Reversing wheel between a pinion and the upper of two stacked gears in a flying toy. Heights are from the motor's front face.

- Turns on a fixed 1 mm steel pin, at about 12,500 rpm.
- Pinion: nylon, 8 teeth, module 0.3, 20°, shift 0.2, centres 3.3 mm, top at 5.0 mm.
- Upper gear: nylon, 56 teeth, shift -0.5, centres 10.3 mm, from 5.4 to 6.8 mm.
- Lower gear: 17.2 mm across, on the upper gear's axis. Its top can rise to 2.9 mm, and the idler must not touch it.
- Rests on a land, 1.8 mm across, at 3.4 mm; ceiling at 7.0 mm.
- 1.2 N on a tooth at a stall.
- Greased for life.
- 500,000 a year.

The centres settle the teeth. With 13 teeth the pinion's side needs 3.21 mm, and the 0.09 mm left gives the backlash. Fourteen would need 3.36 mm and jam. The count doesn't change the overall ratio.

Both mates are nylon, so this wheel is acetal, which also runs well on the steel pin. The bore is 1.05 mm: more play would let the wheel lean and lose mesh.

It is 3.4 mm wide, from 3.5 to 6.9 mm. That overlaps the pinion by 1.5 mm and covers the upper gear's full face. Its teeth reach over the lower gear's rim, but even resting on its land it clears that gear by 0.5 mm.

The gate is on the lower face, under a tooth, outside the circle that rubs on the land.

The model, in CadQuery:

```python
"""Idler. Reverses the drive for the upper gear; it shares 1.5 of its face with the pinion.

Z = 0 is its lower face, 3.5 above the motor's front face.
"""

from math import acos, cos, degrees, pi, radians, sin, tan
import cadquery as cq

LEAD_IN = 0.3
SNUG = 0.05  # play of the bore on the pin, on the diameter
MODULE, PRESSURE_ANGLE = 0.3, 20
IDLER_TEETH, IDLER_SHIFT, IDLER_TIP_R, IDLER_ROOT_R = 13, 0, 2.32, 1.55
IDLER_W = 3.4
IDLER_PIN_D = 1


def polar(r, angle):
    return r * cos(radians(angle)), r * sin(radians(angle))


def led_in_hole(d, depth, lead_in=LEAD_IN):
    """A hole from the origin along -Z, with a mouth of 30 degrees."""
    return (
        cq.Workplane("XZ")
        .polyline([(0, 0), (0, -depth), (d / 2, -depth), (d / 2, -lead_in), (d / 2 + lead_in * tan(radians(30)), 0)])
        .close()
        .revolve(360, (0, 0), (0, 1))
    )


def gear_outline(teeth, shift, tip_r, root_r):
    """Involute teeth, the first on +X. The backlash, 0.06 to 0.08, is in the centres."""
    angle = radians(PRESSURE_ANGLE)
    pitch_r = MODULE * teeth / 2
    base_r = pitch_r * cos(angle)
    thickness = MODULE * (pi / 2 + 2 * shift * tan(angle))

    def half_tooth(r):
        roll = acos(min(base_r / r, 1))
        return degrees(thickness / (2 * pitch_r) + tan(angle) - angle - tan(roll) + roll)

    start = max(base_r, root_r)
    radii = [start + (tip_r - start) * share for share in (0, 0.45, 1)]
    pitch = 360 / teeth
    half_root = half_tooth(start)

    outline = cq.Workplane("XY").moveTo(*polar(root_r, -half_root))
    for k in range(teeth):
        middle = k * pitch
        rising = [polar(r, middle - half_tooth(r)) for r in radii]
        falling = [polar(r, middle + half_tooth(r)) for r in radii]
        if root_r < base_r:
            outline = outline.lineTo(*rising[0])
        outline = (
            outline.threePointArc(rising[1], rising[2])
            .threePointArc(polar(tip_r, middle), falling[2])
            .threePointArc(falling[1], falling[0])
        )
        if root_r < base_r:
            outline = outline.lineTo(*polar(root_r, middle + half_root))
        outline = outline.threePointArc(
            polar(root_r, middle + pitch / 2), polar(root_r, middle + pitch - half_root)
        )
    return outline.close()


idler = (
    gear_outline(IDLER_TEETH, IDLER_SHIFT, IDLER_TIP_R, IDLER_ROOT_R)
    .extrude(IDLER_W)
    .cut(led_in_hole(IDLER_PIN_D + SNUG, IDLER_W).rotate((0, 0, 0), (1, 0, 0), 180))
)

result = idler
```
